Closes a pool robot's dry box and carries its pump motor; 20,000 a year. Datum: pump axis (x rearward, y across) and the box's sealing face.
- Box opening 202.3 x 117.3 mm, corners 5 mm, middle at x 70.5. A seal cord runs 4 mm outside it.
- 2.2 mm screw holes in the box: x -23.5, 23.5, 70.5, 117.5, 164.5 at y ±67.4; x -39.4, 180.4 at y ±24.
- Motor: can 42 mm, face 56 mm up, boss 17.5 x 4.5 mm, two M4 at y ±14.5, 5 mm shaft with two 12 x 5 mm lip seals.
- Impeller blades up to 105 mm high, 1.6 mm from their duct.
- M12 fittings at (150, 46), (150, 22), (-15, 42); M4 electrodes at (116, -22), (140, -38).
- Battery top 8.7 mm down, at x 68, with a 3 mm foam pad to squeeze.
- A filter stands 47 mm ahead of the axis.
- 0.3 bar outside.

Two things decide the lid: 0.3 bar on a wide plate, and an impeller that touches its duct if the motor leans by 1.6 / 105, or 0.9 degrees.

A bare 2.8 mm plate would dish by several millimetres. Five cross ribs, 18 mm high, and one long rib carry it. The rearmost cross rib bears a strip about 40 mm wide, or 1.2 N/mm over 125 mm, which gives some 14 MPa. The ribs also brace the motor's tower at its foot. The tower's wall is 2.8 mm, with water outside that cools the motor.

I choose PC-ABS, which shrinks little and keeps the sealing face flat. The rim is 4 mm thick, with an upright rib that spreads the pull of the fourteen screws. A 3 mm lip locates the lid in the box with 0.1 mm of play.

At the motor's screws the top is 7 mm thick and bored for steel sleeves, so the plastic is not clamped. Two ribs underneath squeeze the battery's pad by a third.

The model, in CadQuery:

```python
"""Box lid. Carries the pump motor in its tower; deep ribs keep the tower upright at 3 m, a rim rib keeps the seal even, and a lip locates it in the box.
The origin is on the pump's axis, 147 mm below the box's sealing face."""

import math
import cadquery as cq

DRAFT = 1
SIDES = (-1, 1)
SMALL_HOLE = 3.3
SMALL_BOSS = 6.2
SPIGOT_PLAY = 0.1
LEAD_IN = 0.6
BOX_COVE = 1.4
RIB_COVE = 0.8
BOX_X, BOX_Y, BOX_UNDER_Z, BOX_Z, BOX_WALL, BOX_R = (-30, 171), 58, 98, 147, 2.8, 4
GROOVE_W = 4
LAND = 2
EAR_OUT = 8.8
LID_RIM_T = 4
GATE_TAB_W = 10
GATE_TAB_OUT = 13
PUMP_SEAL = (12, 5)
LIMITER_D, LIMITER_L = 6, 7
PUMP_Z = 203
PUMP_CAN = 42
PUMP_SHAFT = 5
PUMP_PCD = 29
PUMP_BOSS = (17.5, 4.5)
CELL_D, PACK, PACK_X = 18.6, (72, 112, 37.5), 68
PACK_PAD = (60, 30, 3)
LID_RIB_X = (0, 32, 64, 96, 128)
LID_RIB_H = 18
SOCKETS, RELIEF_AT, ELECTRODES = [(150, 46), (150, 22)], (-15, 42), [(116, -22), (140, -38)]
PANEL_THREAD = 12
BOX_FLOOR_Z = BOX_UNDER_Z + BOX_WALL
BOX_MID, BOX_L = (BOX_X[0] + BOX_X[1]) / 2, BOX_X[1] - BOX_X[0]
LID_TOP_Z = BOX_Z + BOX_WALL
PACK_TOP_Z = BOX_FLOOR_Z + PACK[2]


def lean(height, angle=DRAFT):
    return abs(height) * math.tan(math.radians(angle))


def post(d, root, tip, draft=DRAFT):
    """A drafted boss or cored hole from its root to its tip, where it is d across."""
    height, base, up = abs(tip - root), cq.Vector(0, 0, root), cq.Vector(0, 0, tip - root)
    if draft:
        solid = cq.Solid.makeCone(d / 2 + lean(height, draft), d / 2, height, base, up)
    else:
        solid = cq.Solid.makeCylinder(d / 2, height, base, up)
    return cq.Workplane(obj=solid)


def block(length, width, root, tip, draft=DRAFT):
    """A drafted rib, pad or pocket from its root to its tip, where it is length by width."""
    height = abs(tip - root)
    grow = lean(height, draft)
    plane = cq.Plane((0, 0, root), (1, 0, 0), (0, 0, tip - root))
    return cq.Workplane(plane).rect(length + 2 * grow, width + 2 * grow).extrude(height, taper=draft)


def placed(tool, points):
    """Copies of the tool at the points."""
    return cq.Workplane().pushPoints(points).eachpoint(lambda loc: tool.val().moved(loc), True)


def inside_corners(part, z=None, taller=None):
    """Its sharp hollow edges; with z, those that lie at that height; with taller, those that rise more than that."""
    solid = part.solids().val()
    corners = []
    for edge in solid.Edges():
        if z is not None and any(abs(edge.positionAt(t).z - z) >= 0.01 for t in (0, 0.3, 1)):
            continue
        if taller is not None and edge.BoundingBox().zlen <= taller:
            continue
        middle = edge.positionAt(0.5)
        normals = [face.normalAt(middle) for face in edge.ancestors(solid, "Face").Faces()]
        # off a hollow edge, a step out of one face and back through the other ends in the material
        if normals[0].cross(normals[-1]).Length > 0.7 and solid.isInside(middle + (normals[0] - normals[-1]) * 0.01):
            corners.append(edge)
    return corners


RIM_W = 2 * LAND + GROOVE_W
RIM_SIZE = (BOX_L + 2 * lean(BOX_Z - BOX_FLOOR_Z, 0.8), 2 * BOX_Y + 2 * lean(BOX_Z - BOX_FLOOR_Z, 0.8))
EARS = [(BOX_MID + dx, side * (RIM_SIZE[1] / 2 + EAR_OUT)) for dx in (-94, -47, 0, 47, 94) for side in SIDES]
EARS += [(BOX_MID + end * (RIM_SIZE[0] / 2 + EAR_OUT), y) for end in SIDES for y in (-24, 24)]
PUMP_SCREWS = [(0, side * PUMP_PCD / 2) for side in SIDES]
PUMP_SEAL_Z = PUMP_Z + PUMP_BOSS[1] + 2
TOWER_TOP_Z, PUMP_HEAD_Z = PUMP_Z + 4, PUMP_Z + LIMITER_L
PUMP_SEALS_END = PUMP_SEAL_Z + 2 * PUMP_SEAL[1] + 0.8


def rim_block(out, root, tip, draft=DRAFT):
    """The rim's outline, moved out at the root and drafted from there to the tip."""
    outline = cq.Sketch().rect(RIM_SIZE[0] + 2 * out, RIM_SIZE[1] + 2 * out).vertices().fillet(BOX_R + 1 + out)
    plane = cq.Plane((BOX_MID, 0, root), (1, 0, 0), (0, 0, tip - root))
    return cq.Workplane(plane).placeSketch(outline).extrude(abs(tip - root), taper=draft)


lid = (
    rim_block(RIM_W, BOX_Z, BOX_Z + LID_RIM_T)
    .union(rim_block(LAND + GROOVE_W - 0.8, BOX_Z, BOX_Z + LID_RIM_T + 6))
    .cut(rim_block(LAND + 1.2, LID_TOP_Z, LID_TOP_Z + LID_RIM_T + 6, -DRAFT))
)
lid = lid.newObject(inside_corners(lid)).fillet(RIB_COVE)
lid = lid.union(placed(post(SMALL_BOSS + 1.4, BOX_Z, BOX_Z + LID_RIM_T), EARS))
# the tab through which the rim is filled and packed
lid = lid.union(
    block(6, GATE_TAB_W, BOX_Z, BOX_Z + LID_RIM_T).translate((BOX_MID - RIM_SIZE[0] / 2 - GATE_TAB_OUT + 3, 0, 0))
)
lid = lid.union(rim_block(-SPIGOT_PLAY, BOX_Z, BOX_Z - 3))
lid = lid.faces("<Z").edges().chamfer(LEAD_IN)
lid = lid.cut(rim_block(-1.7, BOX_Z - 3, BOX_Z))

lid = (
    lid.union(placed(block(1.4, 2 * BOX_Y + 9, BOX_Z + 1, LID_TOP_Z + LID_RIB_H, draft=0.6), [(x, 0) for x in LID_RIB_X]))
    .union(
        block(BOX_X[1] + 4.5, 1.4, BOX_Z + 1, LID_TOP_Z + LID_RIB_H - 1, draft=0.6)
        .translate(((BOX_X[1] + 4.5) / 2, 0, 0))
    )
    .union(post(PUMP_CAN + 0.4 + 2 * BOX_WALL, BOX_Z + 1, TOWER_TOP_Z))
)
crossings = inside_corners(lid, taller=LID_RIB_H / 2)
lid = lid.newObject(inside_corners(lid, LID_TOP_Z) + crossings).fillet(RIB_COVE)

# these press on the battery's pad
lid = lid.union(
    placed(block(PACK_PAD[0] - 4, 1.6, BOX_Z + 1, PACK_TOP_Z + 2), [(PACK_X, side * CELL_D / 2) for side in SIDES])
)
within = rim_block(-1, BOX_Z - 1, BOX_Z + 1, 0).solids().val()
lid = lid.newObject(
    [edge for edge in inside_corners(lid, BOX_Z) if within.isInside(edge.positionAt(0.5))]
).fillet(RIB_COVE)

lid = (
    lid.union(post(PUMP_BOSS[0] + 4.6, PUMP_Z + 1, PUMP_HEAD_Z))
    .union(post(PUMP_SEAL[0] + 4.4, PUMP_Z + 1, PUMP_SEALS_END, 0.8))
    .union(placed(post(LIMITER_D + 5, PUMP_Z + 1, PUMP_HEAD_Z), PUMP_SCREWS))
    .cut(post(PUMP_CAN + 0.4, BOX_Z, PUMP_Z))
)
lid = lid.newObject(inside_corners(lid, PUMP_Z)).fillet(BOX_COVE)
lid = (
    lid.cut(post(PUMP_BOSS[0] + 0.1, PUMP_Z, PUMP_Z + PUMP_BOSS[1] + 0.2))
    .cut(post(PUMP_SHAFT + 3, PUMP_Z, PUMP_SEAL_Z, 0))
    .cut(post(PUMP_SEAL[0] - 0.3, PUMP_SEALS_END, PUMP_SEAL_Z, 0.6))
    # each screw clamps a steel sleeve, not the plastic, and has an O-ring round it under its flange
    .cut(placed(post(LIMITER_D + 0.05, PUMP_HEAD_Z, PUMP_Z, 0.5), PUMP_SCREWS))
    .cut(placed(post(LIMITER_D + 2.4, PUMP_HEAD_Z, PUMP_HEAD_Z - 0.8, 0), PUMP_SCREWS))
)

lid_top = cq.Workplane("XY", origin=(0, 0, LID_TOP_Z))
sealing_face = cq.Workplane("XY", origin=(0, 0, BOX_Z))
lid = (
    lid.cut(lid_top.pushPoints(ELECTRODES).circle(2.1).extrude(6, both=True))
    .cut(lid_top.pushPoints(ELECTRODES).circle(3.2).extrude(0.8, both=True))
    .cut(sealing_face.pushPoints([*SOCKETS, RELIEF_AT]).circle(PANEL_THREAD / 2 + 0.1).extrude(6, both=True))
    .cut(sealing_face.pushPoints(EARS).circle(SMALL_HOLE / 2).extrude(6, both=True))
)

result = lid
```
